- Carries the left gearmotor of a teaching robot. Children fit the motor from above, then slide both up into the body.
- Datum: floor under mid-axle; x forward, y left, mm.
- Gearbox: x −11.3 to 26.3, y 14.5–33.3, z 18.75–41.25. Hole 3 at x 20.5, z 21.25, outer face. Peg 4 x 2 at x 11.25, z 30, inner face. Motor can 20.2, flats 15.1, bare at x 37.8–46.5; the shroud behind it and the encoder cover ahead of it, to x 64.5, are 22.5 round with flats 18.8.
- Wheel: 60 diameter, y 36.7–42.8; hub 10, from y 34.3.
- Body: end-wall grooves y 11.6–14.5, floors x −38 and 75.5; side wall y 45–50; lower edges z 17.5. Pads under the deck bear on the gearbox's top at z 41.25, x −14.5 to 24, y 23–32.
- Clips at x −28.5 and 66.3 press up at z 15.1, y 45–47.6, with 0.7 barbs 12.5 apart; outside the wall, y 50–52.4 is free from z 14.8, the top of the jaw's root, to 19.5.
- Cable 2.2 thick, from x 57, must miss the tyre.
- Loads: wheel pulled down by 6 N; 0.08 N m.
- 50 a year.

I start from a 2.5 mm spine whose ends run in the body's grooves. A 2.4 mm floor stops against the walls' lower edges, which sets the height.

The gearbox drops between spine and fence with 0.2 mm a side. The fence ends at z 24, 1 mm under the wheel's hub. Its front part is cut free as a latch 21 mm long and 1.8 mm thick, whose nose enters the gearbox's hole by 0.9 mm. An open groove admits the peg, and a saddle steadies the motor can. Stall torque is only 80/37.6 = 2 N over the gearbox's length, between the bed and the deck's pads. The pads also take the wheel's upward load, so the latch need not.

Feet reach under the side wall ahead of and behind the tyre. Notches take the clips' barbs, and toes round the wall's edge bring a hard pull to the root of the clip's jaw. A fork at x 43 guides the cable, its rear face 11 mm ahead of the tyre.

Printed PETG, standing on its floor, lets the latch bend along its layers. Windows let a finger push the motor out once the latch is drawn aside.

The part in CadQuery (millimetres):

```python
"""Left holder. A cradle that the gearmotor drops into, on a spine whose ends slide up the body's grooves."""

import math
import cadquery as cq

SLIDE = 0.2  # clearance a side in printed slides
LEAD = 0.5  # lead-in chamfers
AXLE_Z = 30
BODY_REAR, BODY_FRONT = -40.5, 78
BODY_W = 100
BODY_Z = 17.5
WALL = 5
INNER_Y = BODY_W / 2 - WALL
LEAF_GAP = 0.8
MOTOR_Y = 23.9
GEARBOX_X = (-11.3, 26.3)
GEARBOX_T = 18.8
GEARBOX_H = 22.5
MOUNT_X = 20.5
MOUNT_PITCH = 17.5
PEG_D, PEG_L = 4, 2
SHROUD_END, CAN_END, COVER_END = 37.8, 46.5, 64.5
CAN_D = 20.2
CAN_FLATS = 15.1
GEAR_PIN_X = 11.25
FLOOR_Z, FLOOR_INSET = BODY_Z - 2.4, 1
SPINE_T, SPINE_TOP, SPINE_TONGUE = 2.5, 40, 2.5
SPINE_Y = MOTOR_Y - GEARBOX_T / 2 - SLIDE  # the face toward the gearbox
SPINE_WINDOW_X, SPINE_WINDOW_Z = 24.3, (21, 32.8)
FENCE_Y, FENCE_T, FENCE_TOP = MOTOR_Y + GEARBOX_T / 2 + SLIDE, 1.8, 24
LATCH_X, LATCH_NOSE, NOSE_W, NOSE_H = (2, 23), 1.1, 1.6, 2.2
FOOT_Y, FOOT_X = 47.6, (-29, 34)  # inside the wall, the feet keep clear of the tyre
TOE_W, TOE_TOP = 19, BODY_Z + 2
FORK_X, FORK_Y, FORK_Z, FORK_T, FORK_TOP = 43, 40.5, 32, 4, 35
RIB_T, BRACE_T = 1.2, 3.8
PUSH_AT, PUSH_W, PUSH_R = (56.5, 26), 14, 3  # finger hole under the encoder
CLIP_X = (-28.5, 66.3)
CLIP_L = 20
CLIP_T = 3.6
CLIP_WEB = 1.2
PRONG_W = 7.5
JAW_L = WALL
BARB_L, BARB_H, BARB_HEEL = 2.2, 0.7, 40  # the heel's slope lets a firm pull draw the clip off
CABLE_D = 2.2


def block(x, y, z):
    """A box between two values on each axis."""
    return cq.Workplane("XY", origin=(x[0], y[0], z[0])).box(x[1] - x[0], y[1] - y[0], z[1] - z[0], centered=False)


def both(width):
    """The two ends of a width that is centred on zero."""
    return -width / 2, width / 2


def outline(x, *points):
    """A polygon on the y-z plane at x."""
    return cq.Workplane("YZ", origin=(x, 0, 0)).polyline(points).close()


def barb(x, wall, grow=0):
    """The barb on a clip's jaw, for a wall whose outer face is at y = wall; grown, it is the notch in the holder's foot."""
    tip, high = wall - JAW_L - grow, BARB_H + 2 * grow
    heel = wall - JAW_L + BARB_L + grow
    crest = heel - high / math.tan(math.radians(BARB_HEEL))
    return outline(x, (tip, FLOOR_Z), (heel, FLOOR_Z), (crest, FLOOR_Z + high), (crest - 0.3 - 4 * grow, FLOOR_Z + high))


bed, back = AXLE_Z - GEARBOX_H / 2 - SLIDE, SPINE_Y - SPINE_T
fence = (FENCE_Y, FENCE_Y + FENCE_T)
ends = (BODY_REAR + WALL - SPINE_TONGUE + SLIDE, BODY_FRONT - WALL + SPINE_TONGUE - SLIDE)
saddle = (SHROUD_END + SLIDE, CAN_END - SLIDE)

holder = block(ends, (back, SPINE_Y), (FLOOR_Z, SPINE_TOP)).faces(">Z").edges().chamfer(LEAD)

# The floor stops against the lower edges of the body's walls
floor = (BODY_REAR + FLOOR_INSET, BODY_FRONT - FLOOR_INSET)
holder = holder.union(block(floor, (back, fence[1]), (FLOOR_Z, BODY_Z)))
for foot in ((floor[0], FOOT_X[0]), (FOOT_X[1], floor[1])):
    holder = holder.union(block(foot, (fence[1], FOOT_Y), (FLOOR_Z, BODY_Z)))
brace = BODY_REAR + WALL + SLIDE  # stiffens the narrow rear foot
holder = holder.union(block((brace, brace + BRACE_T), (SPINE_Y, INNER_Y - SLIDE), (BODY_Z, FENCE_TOP)))

# Each foot has a toe round the wall's lower edge, which brings a hard pull to the root of the clip's jaw
near, far = BODY_W / 2 + SLIDE, BODY_W / 2 + CLIP_T - CLIP_WEB - SLIDE
for x in CLIP_X:  # the rear one runs on under the wall, beside the wheel
    toe = outline(
        x - TOE_W / 2,
        (INNER_Y, FLOOR_Z),
        (far - LEAD, FLOOR_Z),
        (far, FLOOR_Z + LEAD),
        (far, TOE_TOP - SLIDE),
        (far - SLIDE, TOE_TOP),
        (near + SLIDE, TOE_TOP),
        (near, TOE_TOP - LEAD),
        (near, BODY_Z),
        (INNER_Y, BODY_Z),
    )
    holder = holder.union(toe.extrude(TOE_W))
for x in [clip + end for clip in CLIP_X for end in both(CLIP_L - PRONG_W)]:  # notches for the clips' barbs
    holder = holder.cut(barb(x, BODY_W / 2, SLIDE / 2).extrude(PRONG_W / 2 + SLIDE, both=True))

# Bed, fence and end stop of the gearbox
stop = GEARBOX_X[0] - SLIDE
holder = (
    holder.union(block((stop, GEARBOX_X[1]), (SPINE_Y, FENCE_Y), (BODY_Z, bed)))
    .union(block((stop - FENCE_T, LATCH_X[1]), fence, (BODY_Z, FENCE_TOP)))
    .union(block((stop - FENCE_T, stop), (SPINE_Y, FENCE_Y), (BODY_Z, FENCE_TOP)))
)

# The fence's front end is cut free as a latch, whose nose clicks into the gearbox's lower hole
holder = holder.cut(
    block((LATCH_X[0], LATCH_X[1] + LEAF_GAP), (FENCE_Y - LEAF_GAP, FENCE_Y), (FLOOR_Z, FENCE_TOP))
).cut(block((LATCH_X[1], LATCH_X[1] + LEAF_GAP), fence, (FLOOR_Z, FENCE_TOP)))
low, tip = AXLE_Z - MOUNT_PITCH / 2 - NOSE_H / 2, FENCE_Y - LATCH_NOSE  # a ramp on top, and a steep catch below
nose = outline(MOUNT_X, (FENCE_Y, low), (tip, low + SLIDE), (tip, low + LEAD), (FENCE_Y, low + NOSE_H))
holder = holder.union(nose.extrude(NOSE_W / 2, both=True))

# Rib with a groove for the gearbox's peg
holder = holder.union(
    block((GEAR_PIN_X - PEG_D, GEAR_PIN_X + PEG_D), (back - RIB_T, back), (FLOOR_Z, SPINE_TOP - LEAD))
)
groove_w = PEG_D + 2 * SLIDE
groove = (
    cq.Workplane("XZ", origin=(GEAR_PIN_X, SPINE_Y, SPINE_TOP))
    .slot2D(2 * (SPINE_TOP - AXLE_Z) + groove_w, groove_w, 90)
    .extrude(PEG_L)
)
holder = holder.cut(groove)

# Saddle round the motor's can, and the fork that keeps the cable off the tyre
holder = holder.union(block(saddle, (SPINE_Y, fence[1]), (BODY_Z, AXLE_Z)))
can_plane = cq.Workplane("YZ", origin=(saddle[0], MOTOR_Y, AXLE_Z))
can = (
    can_plane.circle(CAN_D / 2 + SLIDE)
    .extrude(saddle[1] - saddle[0])
    .intersect(can_plane.rect(CAN_FLATS + 2 * SLIDE, 2 * CAN_D).extrude(saddle[1] - saddle[0]))
)
holder = holder.cut(can)
fork = (FORK_X - FORK_T / 2, FORK_X + FORK_T / 2)
holder = holder.union(block(fork, (fence[1], INNER_Y - SLIDE), (BODY_Z, FORK_TOP)))
cable_w = CABLE_D + 4 * SLIDE
cable = (
    cq.Workplane("YZ", origin=(fork[0], FORK_Y, FORK_TOP))
    .slot2D(2 * (FORK_TOP - FORK_Z + LEAD) + cable_w, cable_w, 90)
    .extrude(FORK_T)
)
holder = holder.cut(cable)

# Windows to push the motor out by
for x in ((SPINE_WINDOW_X, saddle[0]), (saddle[1], COVER_END)):
    holder = holder.cut(block(x, (back, SPINE_Y), SPINE_WINDOW_Z))
push = (
    cq.Workplane("XY", origin=(PUSH_AT[0], PUSH_AT[1], FLOOR_Z))
    .rect(PUSH_W, PUSH_W)
    .extrude(BODY_Z - FLOOR_Z)
    .edges("|Z")
    .fillet(PUSH_R)
)
holder = holder.cut(push)

result = holder
```
